Many outdoor supplies are installed before their backup battery. Until it comes, this part closes the battery port. Sizes count from the wall's face and the port's axis.

- Socket: opening 19.5 × 22, floor 3.5 out, rim 16 out. Ribs 3 wide and 2.5 proud run up to 14.5 out, at x = -3.5 above and 0 below.
- Two 48 V blades, 1.5 × 9, at x = ±3.75, reach up to 15.5 out and must not be touched.
- A seal ring 3.2 high, 19.05 × 21.55 inside, sits on this part and is squeezed to 2.4 against the rim.
- The latch lever's cheeks, 23.9 apart and 0.8 thick, hook 4 mm pegs 23 out and pull up to 90 N. Its flat back comes to rest 14.2 above the axis, 19 to 43 out.
- A 3 mm thread-forming screw with a sealing washer holds a tether from below, 28 out.
- Gloved hands pull it off. IP65; 20,000 a year.

It is moulded in PA6-GF30 V0, as a hollow body with walls of 3.5 to 4 mm, about 1.4 mm in the nose, and a 3 mm closed end. The hollow opens toward the socket, so the blades stand free inside it.

The nose is 19.35 × 21.85 mm, 0.15 mm under the opening, with a 0.8 mm chamfer to lead it in. Grooves 3.8 mm wide clear the ribs; they break through the nose's wall, but inside the seal. The shoulder behind the nose lies 18.4 mm out, which leaves the seal its 2.4 mm.

Two 4 mm pegs take the lever. At 45 N each, 0.6 mm from the root, they bend at 27 / 6.3 = 4 MPa. A pad on top, 14.2 mm above the axis, stops the lever's back.

Below, a 7 mm boss has a 2.6 mm pilot hole for the tether's screw. The hole breaks into the hollow, so the screw's washer has to seal it. The body reaches 55 mm out, and ribs on all four sides give gloves a grip.

CAD program (FreeCAD, mm):

```python
"""Blank cap."""

from math import radians, tan
import FreeCAD as App
import Part
from FreeCAD import Vector

DRAFT = 1.5
BODY_H = 26
BODY_R = 3
SKIN = 2
PORT_DRAFT = 0.6
BATTERY = 23.5  # body width
KEY_X = -3.5
KEY_GROOVE = (3.8, 5.8)
BODY_END = 55
SHROUD = 16
LIP_GAP = 2.4
HOOD = SHROUD + LIP_GAP
NOSE_END = 4
PLUG_PLAY = 0.15
LOCK, LOCK_BOSS, LOCK_PILOT = 28, (7, 5.2), 2.6  # place of the tether's screw, width and height of its boss, and its pilot hole
PEG = 23
PEG_D = 4
LEVER_Z = 14.2
BRIDGE = (19, 29)
LIP_ROOT = 43
TOP_GRIPS, SIDE_GRIPS = (51, 54), (35, 40, 45, 54)

ORIGIN = Vector(0, 0, 0)
X_AXIS, Y_AXIS, Z_AXIS = Vector(1, 0, 0), Vector(0, 1, 0), Vector(0, 0, 1)


def tapered_bar(size_x, size_z, length, taper):
    """Bar from the origin along +Y, centred in X and Z; the sizes hold at its start."""
    x, z = size_x / 2, size_z / 2
    shrink = length * tan(radians(taper))
    return Part.makeWedge(-x, 0, -z, shrink - z, shrink - x, x, length, z, z - shrink, x - shrink)


def front_edges(shape):
    return max(shape.Faces, key=lambda face: face.CenterOfMass.y).Edges


def blocks(places, length, width, top, foot, taper=DRAFT):
    """Upright bars with draft from their foot; the sizes hold at their top."""
    grow = 2 * (top - foot) * tan(radians(taper))
    bar = tapered_bar(length + grow, width + grow, top - foot, taper).rotated(ORIGIN, X_AXIS, 90)
    return [bar.translated(Vector(x, y, foot)) for x, y in places]


def plug_body():
    """The solid outside of the cap, with its latch pegs, the pad under the lever, the grip ribs and the screw's boss."""
    x, z, end = BATTERY / 2, BODY_H / 2, BODY_END
    outline = [(x, 0), (x - 0.2, z), (0.2 - x, z), (-x, 0), (0.2 - x, -z), (x - 0.2, -z), (x, 0)]
    profile = Part.Face(Part.makePolygon([Vector(px, -HOOD, pz) for px, pz in outline]))
    body = profile.extrude(Vector(0, HOOD - end, 0))
    corners = [e for e in body.Edges if e.BoundBox.YLength > 1 and abs(e.CenterOfMass.z) > 1]
    body = body.makeFillet(BODY_R, corners)
    body = body.makeChamfer(0.5, front_edges(body))

    top_grips = blocks([(0, 0.75 - depth) for depth in TOP_GRIPS], 2 * (x - BODY_R - 0.5), 1.5, LEVER_Z, z - 1)
    side_grips = blocks([(0, 0.75 - depth) for depth in SIDE_GRIPS], 2 * (x + 0.8), 1.5, z - BODY_R, 0, taper=1)
    grips = top_grips + side_grips
    grips += [grip.rotated(ORIGIN, Y_AXIS, 180) for grip in grips]

    pad_end = BRIDGE[1] + 4
    pad = blocks([(0, -(LIP_ROOT + pad_end) / 2)], 6, LIP_ROOT - pad_end, LEVER_Z, z - 1)[0]
    pad = pad.makeFillet(0.8, [e for e in pad.Edges if e.BoundBox.ZLength > 1])
    pegs = Part.makeCylinder(PEG_D / 2, 2 * (x + 2), Vector(-x - 2, -PEG, 0), X_AXIS)

    tip = -z - LOCK_BOSS[1]
    boss_h = 1 - z - tip
    boss_r = LOCK_BOSS[0] / 2
    boss = Part.makeCone(boss_r, boss_r + boss_h * tan(radians(DRAFT)), boss_h, Vector(0, -LOCK, tip), Z_AXIS)

    outline = [
        (-end, 0),
        (0.3 - end, z + 2),
        (-end - 1, z + 2),
        (-end - 1, -z - 2),
        (0.3 - end, -z - 2),
        (-end, 0),
    ]
    profile = Part.Face(Part.makePolygon([Vector(-BATTERY, py, pz) for py, pz in outline]))
    rear = profile.extrude(Vector(2 * BATTERY, 0, 0))
    pilot = Part.makeCylinder(LOCK_PILOT / 2, 10, Vector(0, -LOCK, tip))
    return body.multiFuse(grips + [pad, pegs, boss]).cut(rear).cut(pilot)


def nose():
    inset = 2 * SKIN + PLUG_PLAY
    bar = tapered_bar(BATTERY - inset, BODY_H - inset, HOOD - NOSE_END, PORT_DRAFT)
    bar = bar.translated(Vector(0, -HOOD, 0))
    bar = bar.makeFillet(1.2 - PLUG_PLAY / 2, [e for e in bar.Edges if e.BoundBox.YLength > 1])
    return bar.makeChamfer(0.8, front_edges(bar))


def cap_hollow():
    inset = 2 * SKIN + 3
    bar = tapered_bar(BATTERY - inset, BODY_H - inset, BODY_END - NOSE_END - 3, PORT_DRAFT)
    return bar.rotated(ORIGIN, Z_AXIS, 180).translated(Vector(0, -NOSE_END, 0))


def keys():
    """Grooves for the socket's ribs, one above, whose place differs from port to port, and one below: the cap enters no other port, nor its own upside down."""
    z = BODY_H / 2 - SKIN
    groove = tapered_bar(*KEY_GROOVE, SHROUD - 0.5 - NOSE_END, PORT_DRAFT).rotated(ORIGIN, Z_AXIS, 180)
    return [groove.translated(Vector(px, -NOSE_END, pz)) for px, pz in [(KEY_X, z), (0, -z)]]


cap = plug_body().fuse(nose()).cut(cap_hollow())
for key in keys():
    cap = cap.cut(key)

result = cap.removeSplitter()
Part.show(result)
```
